- Carries the rubber tyre of a mower's driven rear wheel. Datum: the hub's outer end face; inboard is negative.
- Hub: six M4 screws on a 76 circle, from outside. It is 87.5 across as far as -51, then 105 across its lugs.
- Hub cap: its screw seats lie at +12, and the same screws hold it.
- Tyre: twelve inner webs, 2.8 thick and 30° apart, bear on a round seat of 124 from -63 to +11, then hook inward over its end. The tyre's inboard edge is 144 across, at -67.
- The tyre must not creep round.
- Load: 350 N on the tread, centred at -21, when the wheel drops off an edge; 6 N m of drive.
- Wet soil, stones, -10 to 40 °C.
- 160,000 a year.

The tyre sits mostly inboard of the face that the rim bolts to, so the rim is a barrel round the hub, closed by a 3 mm disc at the datum.

PA6-GF30 is stiff and tough, and moulding gives barrel, disc, bosses and ribs in one shot. The barrel's wall is 2.3 to 2.9 mm. Its outside is 124 mm at mid-length, tapering for the mould, and it ends at +11 so that the tyre's webs can hook over.

The load acts 21 mm from the disc and tries to fold the barrel. Twelve ribs inside, 1.6 mm thick at their inboard edge and 2.5 mm at the disc, tie the two together as far as -45. They end just outside the hub's body and before its wider lugs.

A flange 143 mm across backs the tyre's inboard edge. Six pairs of small ribs on the barrel each straddle one web, so the drive doesn't rest on friction alone. Six bosses reach up to the hub cap and take the screws' clamping force.

The model, in CadQuery:

```python
"""Rear rim, about the wheel's axis. Z points outboard; the datum, the hub's outer end face, lies at z = 85 (DRUM_END)."""

import math
import cadquery as cq

SIDES = (1, -1)
DRAFT = 1.0
CORNER, ROOT = 1.5, 0.8  # radii in the mouldings' inside corners: between walls, and at the root of ribs and bosses
WALL = 3.0
DRUM_END = 85
CAP_R = 38
CAP_Z = (88, 97)  # front, rear
LUGS = 12
TYRE_Z = (18, 110)
BARREL_R = 62


def lean(height, draft=DRAFT):
    return abs(height) * math.tan(math.radians(draft))


def peg(d, z0, z1, draft=DRAFT):
    """Round bosses or core pins of diameter d at z0, narrowing toward z1, on the cap's circle."""
    cone = cq.Solid.makeCone(d / 2, d / 2 - lean(z1 - z0, draft), z1 - z0, cq.Vector(0, 0, z0))
    return cq.Workplane("XY").polarArray(CAP_R, 0, 360, 6).eachpoint(lambda loc: cone.moved(loc))


def inside_corners(part):
    """The edges at which two faces meet in a hollow corner."""
    solid = part.solids().val()
    normals = {}
    for face in solid.Faces():
        for edge in face.Edges():
            normals.setdefault(edge, []).append(face.normalAt(edge.positionAt(0.5)).normalized())
    return [
        edge
        for edge, n in normals.items()
        if len(n) == 2
        and math.degrees(n[0].getAngle(n[1])) > 25
        and solid.isInside(edge.positionAt(0.5) + (n[0] - n[1]) * 0.03)
    ]


def rib(x0, x1, y, t, z0, z1, draft=0.6):
    """A radial rib from x0 to x1, t thick at z1 and thicker at its root z0."""
    grow = 2 * lean(z1 - z0, draft)
    return (
        cq.Workplane("XY", origin=((x0 + x1) / 2, y, z0))
        .rect(x1 - x0 + grow, t + grow)
        .workplane(offset=z1 - z0)
        .rect(x1 - x0, t)
        .loft(ruled=True)
    )


z0 = TYRE_Z[0] + 1

# barrel, ribs and bosses behind the cap
profile = cq.Sketch().polygon(
    [
        (59.6, z0),
        (71.6, z0),
        (71.56, z0 + 3),
        (BARREL_R + 0.4, z0 + 3),
        (BARREL_R - 0.4, 96),
        (59.3, 96),
        (59, 88),
        (0, 88),
        (0, DRUM_END),
        (58.8, DRUM_END),
        (59.6, z0),
    ]
)
for x, z, radius in (
    (59.6, z0, CORNER + WALL),
    (BARREL_R + 0.4, z0 + 3, CORNER),
    (59, 88, CORNER),
    (58.8, DRUM_END, CORNER),
):
    profile = profile.reset().vertices(cq.selectors.NearestToPointSelector((x, z, 0))).fillet(radius)

rim = cq.Workplane("XZ").placeSketch(profile.reset()).revolve(360, (0, 0, 0), (0, 1, 0))

web = rib(44.6, 59.6, 0, 1.6, DRUM_END + 1, 40)
for k in range(12):
    rim = rim.union(web.rotate((0, 0, 0), (0, 0, 1), 15 + k * 30))

# keys for the tyre's webs
for s in SIDES:
    key = rib(61, 64, s * 2.9, 1.6, z0 + 2, 90, 0.5)
    for k in range(LUGS // 2):
        rim = rim.union(key.rotate((0, 0, 0), (0, 0, 1), k * 720 / LUGS))

rim = rim.union(peg(10, 87, CAP_Z[1])).cut(peg(4.4, DRUM_END, 100, -DRAFT))
rim = rim.newObject(inside_corners(rim)).fillet(ROOT)

result = rim
```
